The end of a router's 3 m wide table rests on this part, which lies across the machine on levelling wedges. It must hold four table castings level and in line.

Positions are from the part's middle along its length, and inward from the table's end.

- Castings: 750 mm wide, middles at ±375 and ±1,125. Each has two M16 screws, 125 mm either side of its middle, and one 12 mm dowel, 300 mm to the same side. All lie 32 mm inward. From 56 to 385 mm inward the castings are hollow underneath, which leaves room for the heads of the wedge bolts.
- Wedges: six, with M20 bolts at ±280, ±840 and ±1,400, 161 mm inward. Each supports 160 mm of length and reaches from 1 to 201 mm inward, so the line of the casting screws crosses it too.
- Heights over the floor: wedge tops 70 mm, casting undersides 119.6 mm.
- Up to 50 mm of room outside the table's end.
- Load 54 kN, spread along the length; sag under 0.1 mm.
- 24 a year.

The gap between wedges and castings is 49.6 mm, which is 50 mm flat bar with 0.4 mm ground off its seat. So the part is sawn from S235 bar, 3,000 x 200 mm, ground, then drilled and reamed in a jig.

The 200 mm width reaches from 15 mm outside the table's end to 185 mm inward. That takes in both the casting screws and the wedge bolts with metal around them.

The load is 54,000 / 3,000 = 18 N/mm. On 560 mm spans, each taken as simply supported, the bar sags 0.05 mm.

One row holds eight M16 threads and four reamed 12 mm holes, which line up the T-slots of neighbouring castings. The six 22 mm holes give the M20 bolts room while the bar is aligned.

CAD program (FreeCAD, mm):

```python
"""Table end bearer.

X runs along the bar from its middle. Y points inward from the bar's middle line, which lies 85 mm inward from the table's end.
Z points up from the wedge tops.
"""

import FreeCAD as App
import Part
from FreeCAD import Vector

GROUND = 0.4  # ground off each seat
CLEAR = {3: 3.4, 4: 4.5, 5: 5.5, 6: 6.6, 8: 9, 10: 11, 12: 13.5, 16: 17.5, 20: 22}
BASE_Z = 70
TABLE_TOP = 330 - GROUND
TABLE_COUNT = 4
SECTION_L = 1500
SECTION_W = 750
SECTION_H = 210
TABLE_BOLT = (718, 125)
BEARER_W, BEARER_WEDGES, BEARER_ANCHOR, TABLE_DOWEL, TABLE_DOWEL_Y = 200, (6, 560), 76, (12, 40), 300  # wedges: count, pitch


def row(count, pitch, middle=0):
    return [middle + (k - (count - 1) / 2) * pitch for k in range(count)]


def grid(xs, ys):
    return [(x, y) for x in xs for y in ys]


def holes(at, d, depth, z=0):
    return [Part.makeCylinder(d / 2, depth, Vector(x, y, z)) for x, y in at]


BEARER_L, BEARER_BOLT = TABLE_COUNT * SECTION_W, SECTION_L / 2 - TABLE_BOLT[0]
BEARER_H, END_BEARER_IN = TABLE_TOP - SECTION_H - BASE_Z, BEARER_W / 2 - 15
BEARER_ANCHORS = grid(row(*BEARER_WEDGES), [BEARER_ANCHOR])
END_BEARER_ROWS = {1: BEARER_BOLT - END_BEARER_IN}


def bearer_dowels(rows):
    return [(middle + end * TABLE_DOWEL_Y, y) for end, y in rows.items() for middle in row(TABLE_COUNT, SECTION_W)]


def table_bearer(rows):
    """A ground bar on levelling wedges; its dowels line up the sections' slots."""
    bar = Part.makeBox(BEARER_L, BEARER_W, BEARER_H, Vector(-BEARER_L / 2, -BEARER_W / 2, 0))
    cuts = holes(grid([x for middle in row(TABLE_COUNT, SECTION_W) for x in row(2, 2 * TABLE_BOLT[1], middle)], rows.values()), 16, BEARER_H)
    cuts += holes(bearer_dowels(rows), TABLE_DOWEL[0], BEARER_H)
    cuts += holes(BEARER_ANCHORS, CLEAR[20], BEARER_H)
    return bar.cut(cuts)


result = table_bearer(END_BEARER_ROWS)
Part.show(result)
```
